Four copper terminals rise through a rectifier module, and something must hold their stems so that cable pull and a 150 N push from a screwdriver don't reach the solder below. Heights are from the surface of a soft gel that fills the module's lower part. The housing is about 92 x 49 mm inside, with its ceiling at 16.5 mm. The stems are 1.5 mm thick and 16 or 17 mm wide, with edge notches between 2.7 and 4.7 mm. Five round housing bosses, 11 mm across, hang down to 4.7 mm. The gel's level rises by some 0.75 mm between 25 °C and the 110 °C maximum. Access is through a 17 x 2 mm slit in the top, for 50,000 modules a year.

A cast epoxy flows round the stems, sets hard and needs no extra parts. It is metered in through the slit and finds its own level.

The layer is 7.5 mm thick. It buries the notches with 2.7 mm or more of epoxy below and above, so either fill may stray by 1 mm. It also takes in the ends of the bosses by 2.8 mm, which ties the cap to the housing. A 150 N push spread over one stem's buried surface, about 35 x 7.5 = 260 mm², is 0.6 MPa of shear, before the notches help.

The cap has no opening, so swelling gel would press on it. It is therefore cured at 110 °C, with the gel at its highest; in service the gel only draws back.

The model, in FreeCAD:

```python
"""Epoxy potting. The model's z = 0 is the module's underside, 14 below the gel's surface."""

from math import radians, tan

import FreeCAD as App
import Part
from FreeCAD import Vector

LENGTH = 100
BODY_W = 54.5
TOP = 33
DRAFT = 0.75
WALL, END_WALL, ROOT_R = 2.5, 4, 0.6  # the end walls have no flange, and reach in over the baseplate to seal on it
CORNER_R = 1
POCKET_H, WELL_D = 5.5, 7.5  # for ISO 4032 M6 nuts
WELL_H, BOSS_WALL = 7, 1.8
PLATE_T = 3
FOIL_T, CERAMIC_T = 0.3, 0.63
FLOOR = PLATE_T + 2 * FOIL_T + CERAMIC_T
PITCH, SCREW_Y, STEM_Y = 36.5, 11.5, 22
STRIP_T = 1.5
AC_STEM_W, DC_STEM_W = 16, 17
BOW_W, BOW_H = 13.5, 6.3
SHOULDER_H, KEY_H, KEY_R = 10, 13.5, 1  # the stem widens, then notches key it in the epoxy
GEL_TOP, EPOXY_TOP = 14, 21.5
AC_SCREWS = [(-PITCH, SCREW_Y), (PITCH, SCREW_Y)]
DC_SCREWS = [(-PITCH / 2, -SCREW_Y), (PITCH / 2, -SCREW_Y)]
SCREWS = AC_SCREWS + DC_SCREWS
POCKETS = SCREWS + [(0, SCREW_Y)]  # the fifth stays empty


def chamber_section(z):
    """The outline of the room inside the walls, which narrows from the baseplate up."""
    inset = (z - PLATE_T) * tan(radians(DRAFT))
    x, y = LENGTH / 2 - END_WALL - inset, BODY_W / 2 - WALL - inset
    r = CORNER_R - inset
    d = r * (1 - 0.5 ** 0.5)  # from the sides to the middle of the corner's arc
    return Part.Wire([
        Part.makeLine(Vector(-x + r, -y, z), Vector(x - r, -y, z)),
        Part.Arc(Vector(x - r, -y, z), Vector(x - d, -y + d, z), Vector(x, -y + r, z)).toShape(),
        Part.makeLine(Vector(x, -y + r, z), Vector(x, y - r, z)),
        Part.Arc(Vector(x, y - r, z), Vector(x - d, y - d, z), Vector(x - r, y, z)).toShape(),
        Part.makeLine(Vector(x - r, y, z), Vector(-x + r, y, z)),
        Part.Arc(Vector(-x + r, y, z), Vector(-x + d, y - d, z), Vector(-x, y - r, z)).toShape(),
        Part.makeLine(Vector(-x, y - r, z), Vector(-x, -y + r, z)),
        Part.Arc(Vector(-x, -y + r, z), Vector(-x + d, -y + d, z), Vector(-x + r, -y, z)).toShape(),
    ])


def well_boss(x, y):
    """Upside down: the boss round the blind well for the screw's tip."""
    root_z = TOP - POCKET_H - BOSS_WALL
    radius = WELL_D / 2 + BOSS_WALL
    boss = Part.makeCone(radius, radius - WELL_H * tan(radians(DRAFT)), WELL_H, Vector(x, y, root_z), Vector(0, 0, -1))
    rim = [e for e in boss.Edges if abs(e.CenterOfMass.z - (root_z - WELL_H)) < 1e-4]
    return boss.makeFillet(ROOT_R + BOSS_WALL / 2, rim)


def terminal(stem_w):
    """The upright end of the bow, and the stem."""
    bow = Part.makeBox(BOW_W, STRIP_T, SHOULDER_H - BOW_H, Vector(-BOW_W / 2, -STRIP_T / 2, BOW_H))
    stem_top = TOP - FLOOR
    x, y, step = stem_w / 2, -STRIP_T / 2, (stem_w - BOW_W) / 2
    key_bottom, key_top = KEY_H - KEY_R, KEY_H + KEY_R
    shoulders = Part.makePolygon([
        Vector(-x, y, key_bottom),
        Vector(-x, y, SHOULDER_H + step),
        Vector(-BOW_W / 2, y, SHOULDER_H),
        Vector(BOW_W / 2, y, SHOULDER_H),
        Vector(x, y, SHOULDER_H + step),
        Vector(x, y, key_bottom),
    ])
    right_key = Part.Arc(Vector(x, y, key_bottom), Vector(x - KEY_R, y, KEY_H), Vector(x, y, key_top)).toShape()
    upper = Part.makePolygon([
        Vector(x, y, key_top),
        Vector(x, y, stem_top),
        Vector(-x, y, stem_top),
        Vector(-x, y, key_top),
    ])
    left_key = Part.Arc(Vector(-x, y, key_top), Vector(-x + KEY_R, y, KEY_H), Vector(-x, y, key_bottom)).toShape()
    outline = Part.Wire(shoulders.Edges + [right_key] + upper.Edges + [left_key])
    stem = Part.Face(outline).extrude(Vector(0, STRIP_T, 0))
    return bow.fuse(stem)


bottom = GEL_TOP
top = EPOXY_TOP

room = Part.makeLoft([chamber_section(bottom), chamber_section(top)], True, True)
inside = [well_boss(x, y) for x, y in POCKETS]
inside += [terminal(AC_STEM_W).translated(Vector(x, STEM_Y, FLOOR)) for x, _ in AC_SCREWS]
inside += [terminal(DC_STEM_W).translated(Vector(x, -STEM_Y, FLOOR)) for x, _ in DC_SCREWS]

result = room.cut(inside)
Part.show(result)
```
